A robot arm's shoulder stands on a turntable between two upright walls; this is the wall without the servo, which carries the joint's idler, an M4 screw that clamps a bush with an 11.5 mm collar to its outer face. Measured from the turntable's top and from the swivel axis, with x to the rear, the idler sits at x = -10, height 23.5 mm; an M3 spacer to the other wall at x = 15, height 37; and a 3 mm cross plate with a 6 mm high tab at x = 8, height 6.6. The turntable, 4 mm thick, has slots of 8.2 × 3.4 mm at x = ±20 and a 3.4 mm hole at x = -10; above shoulder height the arm's crossbars sweep round the idler at a radius of 44 mm, the idler passes on up to 17 N fore and aft, and one is needed for each of 200 kits a year.

No servo torque reaches this wall, only about 17 N at the idler, so 3 mm acrylic will do. It is laser-cut in one piece with its tabs.

Two 8 mm tabs, 40 mm apart, take the fore-and-aft push in the turntable's slots. They are 3.6 mm deep and stay inside the 4 mm turntable. Between them a T-slot holds an M3 nut, and one screw from below pulls the cheek down.

The cheek is 59 mm long and 42 mm high, which leaves 3.3 mm of sheet above the spacer's hole. The rear top corner has a 15 mm radius. Left square, it would reach 43.6 mm from the idler and all but touch the crossbars at 44; rounded, it stays within 40. The front corner has a 10 mm radius.

The idler's hole is 4.2 mm. A relieved slot, 6.2 × 3.4 mm, takes the cross plate's tab.

The model, in build123d:

```python
"""Near cheek, laid flat: x runs to the rear from the swivel axis, y up from the turntable's top, and z to the outer face."""

from build123d import *

PLATE, DECK = 3, 4  # cast acrylic
SLOT_W = PLATE + 0.4  # takes the tab of a cast sheet of 2.7 to 3.3
M3_CLEAR = 3.4
TAB, TAB_H, TAB_PLAY, RELIEF = 8, DECK - 0.4, 0.2, 0.4  # a tab stays inside the thinnest sheet
SLOT_DEPTH, SLOT_NUT_AT, SLOT_NUT = 9, 5, (5.7, 2.6)  # T-slot for a captive ISO 4032 M3 nut
SERVO_W = 20
SERVO_PLAY = 0.5
IDLER_CLEAR = 4.2
CHEEK_L, CHEEK_H, CHEEK_FRONT_R, CHEEK_REAR_R = 59, 42, 10, 15
SHOULDER_X, SHOULDER_H = -10, 23.5
CHEEK_SPACER = (15, 37)
NEAR_TABS = (-20, 20)
NEAR_SLOTS = (SHOULDER_X,)
SADDLE_X, SADDLE_H, SADDLE_TAB = 8, SHOULDER_H - (SERVO_W + SERVO_PLAY) / 2, 6


def holes(places, diameter=M3_CLEAR):
    with BuildSketch(mode=Mode.PRIVATE) as sketch:
        with Locations(*places):
            Circle(diameter / 2)
    return sketch.sketch


def mortises(places, length=TAB, turn=0):
    """Slots for the tabs of a plate, with relieved corners."""
    with BuildSketch(mode=Mode.PRIVATE) as sketch:
        with Locations(*[Location(place, turn) for place in places]):
            Rectangle(length + TAB_PLAY, SLOT_W)
            with GridLocations(length + TAB_PLAY, SLOT_W, 2, 2):
                Circle(RELIEF)
    return sketch.sketch


def tabs(places, length=TAB):
    """The places lie on the edge that the tabs stand out from."""
    with BuildSketch(mode=Mode.PRIVATE) as sketch:
        with Locations(*places):
            Rectangle(length, 2 * TAB_H)
    return sketch.sketch


def nut_slots(xs):
    """T-slots that rise from the edge y = 0."""
    with BuildSketch(mode=Mode.PRIVATE) as sketch:
        with Locations(*[(x, 0) for x in xs]):
            Rectangle(M3_CLEAR, SLOT_DEPTH, align=(Align.CENTER, Align.MIN))
            with Locations((0, SLOT_NUT_AT)):
                Rectangle(*SLOT_NUT, align=(Align.CENTER, Align.MIN))
    return sketch.sketch


def cheek_outline(tab_xs, slot_xs):
    with BuildSketch(mode=Mode.PRIVATE) as sketch:
        Rectangle(CHEEK_L, CHEEK_H, align=(Align.CENTER, Align.MIN))
        front, rear = sketch.vertices().group_by(Axis.Y)[-1].sort_by(Axis.X)
        fillet(front, CHEEK_FRONT_R)
        fillet(sketch.vertices().sort_by_distance(rear)[0], CHEEK_REAR_R)
        add(tabs([(x, 0) for x in tab_xs]))
        add(nut_slots(slot_xs), mode=Mode.SUBTRACT)
        add(mortises([(SADDLE_X, SADDLE_H / 2)], SADDLE_TAB, 90), mode=Mode.SUBTRACT)
        add(holes([CHEEK_SPACER]), mode=Mode.SUBTRACT)
    return sketch.sketch


with BuildPart() as cheek:
    with BuildSketch():
        add(cheek_outline(NEAR_TABS, NEAR_SLOTS))
        add(holes([(SHOULDER_X, SHOULDER_H)], IDLER_CLEAR), mode=Mode.SUBTRACT)
    extrude(amount=PLATE)

result = cheek.part
```
